- Gives a dark, round prosthetic wrist a white field on which the clinic writes the wearer's name.
- The wrist is a 50 mm cylinder. Datum: the edge where its taper ends and the full diameter begins. A fine decorative groove starts 45 mm from there and must stay visible.
- A push switch with an 11 mm round cap stands on the cylinder, 21 mm from the datum edge. It is fitted after the field is applied.
- At least 25 mm of writing width.
- Sleeves rub over it, and hands with sweat and skin cream touch it.
- 100 needed a year.

A strip of film is enough: it carries no load and only has to lie flat and take a pen. PET resists sweat and cream, and at 0.3 mm it bends round a 25 mm radius by hand and leaves little edge for a sleeve to catch.

The strip is 33 mm wide. It starts at the datum edge, which guides it while it is wound, and stops 12 mm short of the groove. Cut flat by laser and held by adhesive, it covers 359°. The missing degree is a gap of 0.4 mm, so the ends don't overlap and lift.

An 11.5 mm hole clears the switch's cap by 0.25 mm all round. The seam lies 68° round from the switch, away from the hole, where the strip is weakest.

The model, in CadQuery:

```python
"""White band, as it lies on the wrist. z runs along the wrist's axis toward the groove; the datum edge is at z = 34."""

import cadquery as cq

WRIST_D = 50
BAND_SPAN, BAND_THICK, BAND_SEAM_ANGLE, BAND_GAP, BAND_HOLE = (34, 67), 0.3, 68, 1, 11.5
SWITCH_Z = 55
SWITCH_SEAT = WRIST_D / 2
SWITCH_DEPTH = 10
FAR = 150  # past everything that is cut


def tape(radius, span, arc):
    """A strip round the wrist's axis, its middle on +x."""
    return (
        cq.Workplane("XZ")
        .moveTo(radius, span[0])
        .rect(BAND_THICK, span[1] - span[0], centered=False)
        .revolve(arc, (0, 0, 0), (0, 1, 0))
        .rotate((0, 0, 0), (0, 0, 1), -arc / 2)
    )


strip = tape(WRIST_D / 2, BAND_SPAN, 360 - BAND_GAP)
switch_hole = (
    cq.Workplane("YZ", origin=(SWITCH_SEAT - SWITCH_DEPTH, 0, SWITCH_Z))
    .circle(BAND_HOLE / 2)
    .extrude(SWITCH_DEPTH + FAR)
    .rotate((0, 0, 0), (0, 0, 1), -(BAND_SEAM_ANGLE + 180))
)
band = strip.cut(switch_hole)

result = band
```
